A serving tray hangs in front of a robot's mast on this one arm; 10 are needed a year, for indoor use with spilled drinks. The mast is a 40 x 40 mm profile with an 8 mm T-slot behind 4.5 mm lips in its front face, and a 7 mm hole from behind lets a hexagon key reach the slot at the arm's height. Measured from the mast's front face, the tray's plate lies on top of the arm and reaches 290 mm, its fixing holes on the centre line are at 68 and 224 mm, and it also grips the mast's sides, which stops it rolling; tray and load weigh 45 N at 172 mm, and a guest may lean on the front edge, at 342 mm, with 100 N.

The plate needs a flat seat with a thread at two places along one line. A slotted 40 x 40 profile gives both: nuts slide in its top slot, so nothing has to be drilled to position.

The arm is 247 mm long. It passes the front fixing by 23 mm, enough for the whole slot nut, and still ends under the plate, out of sight.

Both ends are sawn square, and only the mast end's core is tapped, M8 and 20 mm deep. A screw with its head in the mast's slot draws the end face against the mast. The worst moment is 45 x 0.172 + 100 x 0.342 = 42 N·m. Tipping on its lower edge, the arm would pull the screw with 42 / 0.02 = 2.1 kN. To keep the joint closed up to its top edge, the screw must clamp with moment x area / section modulus, 42 N·m x 7.0 cm² / 5.1 cm³ = 5.8 kN. That is easy for an M8: tightened to 15 N·m, it clamps with about 15 / (0.2 x 0.008) = 9.4 kN, and still with 6.6 kN if friction takes 30% of that.

The section modulus is about 5.1 cm³, so the stress is 8 MPa. The profile is 6063-T6, anodised against juice.

The part in CadQuery (millimetres):

```python
"""Tray arm. It lies along z; its tapped end, at z = 0, meets the mast's front face, and x points up in use."""

import cadquery as cq

PROFILE, SLOT, LIP, SLOT_DEPTH, SLOT_WIDE, SLOT_FLOOR, CORE = 40, 8, 4.5, 12.2, 20, 12, 6.8
HALF = PROFILE / 2
CORNER_R, VOID, VOID_R, CORNER_WALL = 3, 6.5, 1.5, 1.8
CORE_TAP = 20  # depth of the end threads
TRAY_ARM_L = 247

under, floor = HALF - LIP, HALF - SLOT_DEPTH
slot = [(HALF, SLOT / 2), (under, SLOT / 2), (under, SLOT_WIDE / 2), (floor + (SLOT_WIDE - SLOT_FLOOR) / 2, SLOT_WIDE / 2), (floor, SLOT_FLOOR / 2)]
groove = (
    cq.Workplane("XY")
    .polyline([(x, -y) for x, y in slot] + slot[::-1])
    .close()
    .extrude(TRAY_ARM_L)
)

pitch = PROFILE - 2 * CORNER_WALL - VOID
voids = (
    cq.Workplane("XY")
    .rarray(pitch, pitch, 2, 2)
    .rect(VOID, VOID)
    .extrude(TRAY_ARM_L)
    .edges("|Z")
    .fillet(VOID_R)
)

bar = (
    cq.Workplane("XY")
    .rect(PROFILE, PROFILE)
    .extrude(TRAY_ARM_L)
    .edges("|Z")
    .fillet(CORNER_R)
)
for angle in (0, 90, 180, 270):
    bar = bar.cut(groove.rotate((0, 0, 0), (0, 0, 1), angle))
bar = bar.cut(voids)
bar = bar.cut(cq.Workplane("XY").circle(CORE / 2).extrude(TRAY_ARM_L))
bar = bar.cut(cq.Workplane("XY").circle(4).extrude(CORE_TAP))  # M8

result = bar
```
